We need an axle for a small rocker arm that carries two rollers. x is measured from the middle of the machine.

The rocker's two cheeks are 2 mm steel with 8 mm holes and outer faces at x = ±44. A pinch roller runs between them from x = -10 to 10. A cam roller runs outside the left cheek from x = -64.3 to -44.3. Both have 8.1 mm bores, turn freely and must not wander sideways.

The pinch roller takes 24 N. The cam pushes on its roller with about 80 N, centred near x = -61. A gear passes the right-hand end at x = 53, and the left side plate is at x = -77.5.

It's a dry place with some paper dust. The rollers must come off for service. Quantity: 2,000 a year.

The cam roller hangs outside the rocker, and that sets the strength: 80 N × 17 mm = 1.4 N m at the cheek. In a 7.92 mm rod this is about 28 MPa, and about 40 MPa at the 6 mm clip groove on the near side of the pinch roller. Plain free-cutting steel is enough, turned from bar and zinc plated.

One straight diameter goes through both cheeks and both rollers. It leaves 0.08 mm in the cheeks.

Four grooves, 6 mm across at the bottom and 0.75 mm wide, take standard E-clips. Two sit either side of the pinch roller. One holds the cam roller on, and one sits outside the right cheek. Between them the last two also keep the axle from sliding either way, and everything comes apart with a screwdriver once the rocker is out of the machine. With the rocker in place neither roller comes off, as the axle can slide only 9.2 mm to the left side plate and 5 mm to the gear.

The axle runs from x = -68.3 to 48, so it ends 5 mm short of the gear. Both ends are chamfered to enter the holes.

The model, in FreeCAD:

```python
"""Roller axle. It's drawn along z, which stands for the machine's x."""

import FreeCAD as App
import Part
from FreeCAD import Vector

PLAY, GAP = 0.08, 0.3  # off shafts that run; end play
ROCKER_HALF = 44
ROLLER_W = 20
AXLE_D = 8
FOLLOWER_X = -ROCKER_HALF - GAP - ROLLER_W
CLIPS = {4: (9, 0.7, 0.75), 6: (12, 0.7, 0.75), 8: (16, 1, 1.1)}  # groove's diameter: outside, thickness, groove's width

d = AXLE_D - PLAY
x0, x1 = FOLLOWER_X - 4, ROCKER_HALF + 4
clip = 6
grooves = (FOLLOWER_X - 1, -ROLLER_W / 2 - 1, ROLLER_W / 2 + GAP, ROCKER_HALF + GAP)  # x of each groove's left wall
width = CLIPS[clip][2]

rod = Part.makeCylinder(d / 2, x1 - x0, Vector(0, 0, x0))
rod = rod.makeChamfer(0.5, [e for e in rod.Edges if isinstance(e.Curve, Part.Circle)])
for x in grooves:
    ring = Part.makeCylinder(d, width, Vector(0, 0, x)).cut(Part.makeCylinder(clip / 2, width, Vector(0, 0, x)))
    rod = rod.cut(ring)

result = rod
Part.show(result)
```
